This cover keeps sun, dust and drizzle off the hub of a six-rotor drone. Heights z count from the arms' axes; the nose points to -y.

- It must clear two hub plates, hexagons with a lobe at each arm (0, 60 ... 300 degrees). Lower plate: 162 mm to the flats, 208 to the lobe tips, 44 mm wide there, z = -25 to -22. Upper plate: 159, 207 and 42 mm, z = 22 to 25. In the middle of the nose flat both are cut back 8 mm by an arc of 63 mm radius.
- Avionics on top: a tray of 104 x 178 mm at z = 39, with units up to z = 59 and leads beside them.
- Six round arm clamps, 36.5 mm across on the arms' axes, pass out through it. Each has a lug below, 16 mm wide.
- Four posts at 30, 150, 210 and 330 degrees have M3 threads at z = -9, 162.5 mm out. Their faces lean in 3.4 degrees toward the top.
- An antenna mast's foot, 15 mm across, stands at y = -190, on a bracket 20 mm wide that runs out from under the lower plate with its top at z = -25. The mast carries an antenna 42 mm across, from z = 60 to 71, which stays on when the cover is lifted.
- It must lift off with the arms in place, and stay below z = 150.
- 200 a year; tooling must be cheap.

At 200 a year a shell 428 mm across does not repay an injection mould, so it is vacuum-formed over a single tool and trimmed on a router. ASA stands up to sunlight.

Forming asks for draft and soft edges. The skirt leans in 3.4 degrees, which also lays it flat on the posts, and the bands above it are blended into each other. The nominal wall is 1.6 mm. At the upper plate's flats that leaves about 1.4 mm of clearance.

The outline follows the plates: 330 mm over the flats, 428 mm over the lobes. The roof rises to z = 92, over the avionics and their leads. The skirt has a hollow 8 mm deep behind the mast, where the plates are cut back.

Each arm opening is a 38.5 mm half circle that runs straight down to the rim. It clears the clamp by 1 mm, and lets the canopy lift off without touching the arms. Four 3.4 mm holes take the screws.

The model, in FreeCAD:

```python
"""Canopy."""

import math
import FreeCAD as App
import Part
from FreeCAD import Vector

ARMS = 6
ARM_STEP = 360 / ARMS
CLEAR = {2.5: 2.9, 3: 3.4, 4: 4.5, 5: 5.5}  # clearance holes
HUB_GAP = 44
NOSE_D = 36.5
CANOPY_WALL = 1.6
CANOPY_ROWS = [
    (-24.5, 165, 214, 27, 34, 7),
    (34, 161.5, 210.5, 23.5, 30.5, 7),
    (54, 140, 175, 17, 36, 14),
    (64, 78, 88, 10.5, 25, 20),
    (92, 41, 46, 5, 13, 12),
    (92, 32, 36, 4, 10.5, 10),
]
CANOPY_BLENDS = (6, 14, 10, 7)  # how far the blend at each row between rim and crown runs, to both sides
SCOOP_R, SCOOP_DEPTH = 60, 8  # an upright hollow in the skirt, behind the mast
CANOPY_DRAFT = math.degrees(math.atan2(CANOPY_ROWS[0][1] - CANOPY_ROWS[1][1], CANOPY_ROWS[1][0] - CANOPY_ROWS[0][0]))
CANOPY_NOTCH_D = NOSE_D + 2
CANOPY_SCREW_Z, CANOPY_SCREW_ANGLES = -9, (30, 150, 210, 330)
CANOPY_SCREW_R = CANOPY_ROWS[0][1] - (CANOPY_SCREW_Z - CANOPY_ROWS[0][0]) * math.tan(math.radians(CANOPY_DRAFT))
POST_FACE_R = CANOPY_SCREW_R - CANOPY_WALL


def polar(radius, angle):
    return radius * math.cos(math.radians(angle)), radius * math.sin(math.radians(angle))


def turned(point, angle):
    """A point of the plan, turned about the origin."""
    c, s = polar(1, angle)
    return point[0] * c - point[1] * s, point[0] * s + point[1] * c


def lobed(z, flats, reach, tip, root, radius):
    """The hub's outline: a hexagon with a lobe at each corner."""
    root_x = (flats - root / 2) / math.cos(math.radians(30))
    lobe = [(root_x, -root), (reach, -tip), (reach, tip), (root_x, root)]
    points = [Vector(*turned(point, k * ARM_STEP), z) for k in range(ARMS) for point in lobe]
    arcs = []
    for k, corner in enumerate(points):
        back = (points[k - 1] - corner).normalize()
        ahead = (points[(k + 1) % len(points)] - corner).normalize()
        half = back.getAngle(ahead) / 2
        length = radius / math.tan(half)
        middle = (back + ahead).normalize() * (radius / math.sin(half) - radius)
        arcs.append((corner + back * length, corner + middle, corner + ahead * length))
    edges = []
    for k, arc in enumerate(arcs):
        edges.append(Part.Arc(*arc).toShape())
        edges.append(Part.LineSegment(arc[2], arcs[(k + 1) % len(arcs)][0]).toShape())
    return Part.Wire(edges)


def inner_rows():
    """The canopy's rows, moved in by its wall square to the surface."""
    rows = []
    for k, row in enumerate(CANOPY_ROWS):
        below, above = CANOPY_ROWS[max(k - 1, 0)], CANOPY_ROWS[min(k + 1, len(CANOPY_ROWS) - 1)]
        slopes = [math.atan2(a[1] - b[1], b[0] - a[0]) for a, b in ((below, row), (row, above)) if a is not b]
        slopes += [math.pi / 2] * (row is CANOPY_ROWS[-1])
        mean, mitre = sum(slopes) / len(slopes), CANOPY_WALL / math.cos((slopes[-1] - slopes[0]) / 2)
        inward, down = mitre * math.cos(mean), mitre * math.sin(mean)
        z, flats, reach, tip, root, radius = row
        flank = (inward + 2 * CANOPY_WALL) / 3 if reach > 1.2 * flats else inward  # a lobe's flanks stay steep where the roof leans in
        rows.append((z - down, flats - inward, reach - inward, tip - 0.9 * flank, root - 0.85 * flank, radius - flank / 2))
    return rows


def canopy_form(rows, wall=0):
    """Straight bands from row to row with a blend between each two, less the scoop."""
    def toward(row, other, reach):
        return [a + (b - a) * reach / math.dist(row[:2], other[:2]) for a, b in zip(row, other)]

    bands, top = [], rows[0]
    for below, row, above, reach in zip(rows, rows[1:], rows[2:], CANOPY_BLENDS):
        start, end = toward(row, below, reach), toward(row, above, reach)
        bands += [(top, start), (start, [(a + 2 * b + c) / 4 for a, b, c in zip(start, row, end)], end)]
        top = end
    bands = [[lobed(*row) for row in band] for band in bands]
    sides = [face for band in bands for face in Part.makeLoft(band, False, len(band) == 2, False, 8).Faces]
    skin = Part.Compound([Part.Face(bands[0][0]), *sides, Part.Face(bands[-1][-1])])
    skin.sewShape()
    form = Part.Solid(skin.Shells[0])

    rim, flats = CANOPY_ROWS[0][:2]
    height = 2 * (top[0] - rim)
    scoop = Part.makeCylinder(SCOOP_R + wall, height, Vector(0, -SCOOP_R, -height / 2))
    scoop.rotate(Vector(0, 0, 0), Vector(1, 0, 0), -CANOPY_DRAFT)
    scoop.translate(Vector(0, SCOOP_DEPTH - flats, rim))
    return form.cut(scoop)


def canopy_screw_holes():
    """Through the skirt, square to its outside."""
    hole = Part.makeCylinder(CLEAR[3] / 2, 4 * CANOPY_WALL, Vector(0, 0, -CANOPY_WALL))
    hole.rotate(Vector(0, 0, 0), Vector(0, 1, 0), 90 - CANOPY_DRAFT)
    hole.translate(Vector(POST_FACE_R, 0, CANOPY_SCREW_Z))
    return [hole.rotated(Vector(0, 0, 0), Vector(0, 0, 1), angle) for angle in CANOPY_SCREW_ANGLES]


outside, inside = canopy_form(CANOPY_ROWS), canopy_form(inner_rows(), CANOPY_WALL)
tip = CANOPY_ROWS[0][2]

# a round-topped notch in the end of each lobe, open at the rim
notch_x, notch_r = tip - 5 - 8, CANOPY_NOTCH_D / 2
left, right = Vector(notch_x, -notch_r, 0), Vector(notch_x, notch_r, 0)
sill = Part.makePolygon([left, left - Vector(0, 0, HUB_GAP), right - Vector(0, 0, HUB_GAP), right])
arch = Part.Arc(right, Vector(notch_x, 0, notch_r), left).toShape()
notch = Part.Face(Part.Wire([*sill.Edges, arch])).extrude(Vector(2 * 8, 0, 0))
notches = [notch.rotated(Vector(0, 0, 0), Vector(0, 0, 1), k * ARM_STEP) for k in range(ARMS)]

canopy = outside.cut(inside)
for cutter in notches + canopy_screw_holes():
    canopy = canopy.cut(cutter)

result = canopy
Part.show(result)
```
